A rubber track with 60 mm pitch is driven through pockets in its middle, 18 mm wide, 11 mm deep and tapering from 35 mm long at the mouth to 22 mm at the floor; its pitch line lies 5 mm outside its inner face, and guide lugs leave about 20 mm between them. The wheel that drives it turns at up to 120 rpm with 140 N m at most, on a 25 mm shaft with an 8 × 7 × 28 mm key. From the track's middle plane, a spacer stops it 20 mm inboard, the shaft ends 13.5 mm outboard, and a 40 mm washer with one screw holds it there; 600 a year run in sand and mud.

Eleven pitches of 60 mm give a pitch radius of 105 mm, so the rim that carries the belt has a radius of 100 mm. The teeth reach 109 mm and stay 2 mm off the pockets' floor. They narrow outward, like the pockets, and enter without scraping. The rim is 16 mm wide and runs between the guide lugs.

At 600 a year, a sand casting in ductile iron needs only a pattern, and it forms teeth, ribs and windows at once. It parts in the middle plane and has 2 degrees of draft. Three ribbed spokes join the rim to a 56 mm hub, and the open windows let mud fall through.

The hub reaches from 20 mm inboard to 14 mm outboard, 0.5 mm past the shaft, so the washer clamps it. Only the hub is machined: faced, reamed to 25 mm and broached. The key presses with 11,200 / (20 × 3) = 187 MPa at peak torque.

CAD program (CadQuery, mm):

```python
"""Sprocket."""

import math
import cadquery as cq


def sin(a):
    return math.sin(math.radians(a))


def cos(a):
    return math.cos(math.radians(a))


def tan(a):
    return math.tan(math.radians(a))


SPROCKET_R = 100
SPROCKET_TIP = 109
SPROCKET_TEETH = 11
SPROCKET_W = 16
SPROCKET_WEB = 10
SPROCKET_HUB = 56
SPROCKET_HUB_Z = (-20, 14)


def turned(points):
    """A solid of revolution about z, from (radius, z) points."""
    return cq.Workplane("XZ").polyline(points).close().revolve(360, (0, 0, 0), (0, 1, 0))


def keyway(bore, width, to, length):
    slot = cq.Workplane("XY").box(to, width, length, centered=(False, True, True))
    return cq.Workplane("XY").cylinder(length, bore / 2).union(slot)


CAST_DRAFT, SPROCKET_BORE, SPROCKET_KEYWAY, SPROCKET_RIM = 2, 25, 15.8, 86


def sprocket_casting(stock=0):
    """Parted at z = 0, with stock on the hub's ends."""
    half, lean, hub = SPROCKET_W / 2, SPROCKET_W / 2 * tan(CAST_DRAFT), SPROCKET_HUB / 2
    low, high = SPROCKET_HUB_Z[0] - stock, SPROCKET_HUB_Z[1] + stock

    # the window's sides run 15 from the spokes' centre lines
    outer, inner = SPROCKET_RIM - 4, hub + 6
    outer_a, inner_a = (60 - math.degrees(math.asin(15 / r)) for r in (outer, inner))
    window_wire = (
        cq.Workplane("XY")
        .moveTo(outer * cos(outer_a), -outer * sin(outer_a))
        .threePointArc((outer, 0), (outer * cos(outer_a), outer * sin(outer_a)))
        .lineTo(inner * cos(inner_a), inner * sin(inner_a))
        .threePointArc((inner, 0), (inner * cos(inner_a), -inner * sin(inner_a)))
        .close()
        .val()
    )
    window = (
        cq.Workplane("XY")
        .placeSketch(cq.Sketch().face(window_wire).vertices().fillet(11))
        .extrude(half, taper=-CAST_DRAFT)
        .mirror("XY", union=True)
    )

    tooth_points = [(SPROCKET_R - 4, -16), (SPROCKET_TIP, -8), (SPROCKET_TIP, 8), (SPROCKET_R - 4, 16)]
    tooth = (
        cq.Workplane("XY")
        .placeSketch(cq.Sketch().polygon(tooth_points + tooth_points[:1]).vertices(">X").fillet(5))
        .extrude(half - 1, taper=CAST_DRAFT)
        .mirror("XY", union=True)
    )

    rib = (
        cq.Workplane("XY")
        .polyline([(-SPROCKET_RIM - 3, -5), (-hub + 3, -5), (-hub + 3, 5), (-SPROCKET_RIM - 3, 5)])
        .close()
        .extrude(half - 0.5, taper=10)
        .mirror("XY", union=True)
    )

    face = [
        (SPROCKET_R - lean, half),
        (SPROCKET_RIM + 3, half),
        (SPROCKET_RIM, SPROCKET_WEB / 2),
        (hub + 3, SPROCKET_WEB / 2),
        (hub, half),
    ]
    sprocket = turned([
        (0, high),
        (hub - high * tan(CAST_DRAFT), high),
        *face[::-1],
        (SPROCKET_R, 0),
        *((r, -z) for r, z in face),
        (hub + low * tan(CAST_DRAFT), low),
        (0, low),
    ])
    for i in range(SPROCKET_TEETH):
        sprocket = sprocket.union(tooth.rotate((0, 0, 0), (0, 0, 1), i * 360 / SPROCKET_TEETH))
    for angle in (0, 120, 240):
        sprocket = sprocket.union(rib.rotate((0, 0, 0), (0, 0, 1), angle))
        sprocket = sprocket.cut(window.rotate((0, 0, 0), (0, 0, 1), angle))
    return sprocket


sprocket = sprocket_casting().cut(keyway(SPROCKET_BORE, 8, SPROCKET_KEYWAY, 2 * SPROCKET_HUB))
for z, way in zip(SPROCKET_HUB_Z, (1, -1)):  # lead-ins
    sprocket = sprocket.cut(
        turned([(0, z), (SPROCKET_BORE / 2 + 0.5, z), (SPROCKET_BORE / 2 - 0.5, z + way), (0, z + way)])
    )

result = sprocket
```
